A drone's 100 kg payload hangs from a mount under this part, which passes the load to two upright rods that lead to the hub. All positions are along the part from its middle. The mount is held by two M8 bolts from below at ±46 mm, the rods by M5 bolts from below at ±210 mm. At ±150 mm it also rests on supports of the landing frame, held by M6 screws from above. Between those supports and the tray above there are 30 mm of height, and the tray is 436 mm long. In a hard climb the payload weighs 1.7 times as much. Outdoors; 30 a year.

Suppose the rods take everything. Half the payload, 500 N, then acts 164 mm inside each rod and bends the middle by 82 N m, or 139 N m in a hard climb. A bar 20 mm wide and the full 30 mm high has 1800 mm³ left at an M8 hole, so the stress is 77 MPa. 6061-T6 yields above 240 MPa, and the frame's supports only help.

Such a bar is stock flat, so it is sawn to 436 mm, drilled and anodised, with no milled faces at all. That length leaves 5 mm of metal beyond the outer holes.

The mount's M8 threads run right through the 30 mm, so its bolts get a long grip in aluminium and can be changed from below. The other four holes are plain, 6.6 mm for the frame and 5.5 mm for the rods, because their threads lie in the neighbours. The sawn edges still need breaking by hand.

The part in build123d (millimetres):

```python
"""Payload rail."""

from collections import namedtuple
from build123d import *

X = Vector(1, 0, 0)
Z = Vector(0, 0, 1)
BOTH = (1, -1)
UP = (Align.CENTER, Align.CENTER, Align.MIN)
PITCH = {3: 0.5, 4: 0.7, 5: 0.8, 6: 1, 8: 1.25, 10: 1.5, 12: 1.5, 16: 1.5}  # M12 and M16 are fine threads
CLEAR = {3: 3.4, 4: 4.5, 5: 5.5, 6: 6.6, 8: 9}
LEG_Y = 150
RAIL = 30
RAIL_W = 20
MOUNT_BOLTS = (-46, 46)
TRAY_W = 436
BOX_Y = 200
UPRIGHT_Y = BOX_Y + 10
Drilled = namedtuple("Drilled", "at along d depth thread reamed", defaults=(0, False))


def plain(at, along, d, depth):
    return Drilled(Vector(at), along, d, depth)


def tapped(at, along, m, thread):
    """A thread of that depth, drilled three pitches deeper."""
    return Drilled(Vector(at), along, m, thread + 3 * PITCH[m], thread)


def cut_holes(holes):
    drills = [(h, (h.d - PITCH[h.d]) if h.thread else h.d, h.depth) for h in holes] + [(h, h.d, h.thread) for h in holes if h.thread]
    add([Solid.make_cylinder(d / 2, depth, Plane(h.at, z_dir=h.along)) for h, d, depth in drills], mode=Mode.SUBTRACT)


SADDLE_HOLES = [plain((s * LEG_Y, 0, RAIL), -Z, CLEAR[6], RAIL) for s in BOTH]
PAYLOAD_RAIL_HOLES = [*SADDLE_HOLES, *[plain((s * UPRIGHT_Y, 0, RAIL), -Z, CLEAR[5], RAIL) for s in BOTH], *[tapped(X * y, Z, 8, RAIL) for y in MOUNT_BOLTS]]
length = TRAY_W
width = RAIL_W
height = RAIL
holes = PAYLOAD_RAIL_HOLES

with BuildPart() as part:
    Box(length, width, height, align=UP)
    cut_holes(holes)

result = part.part
```
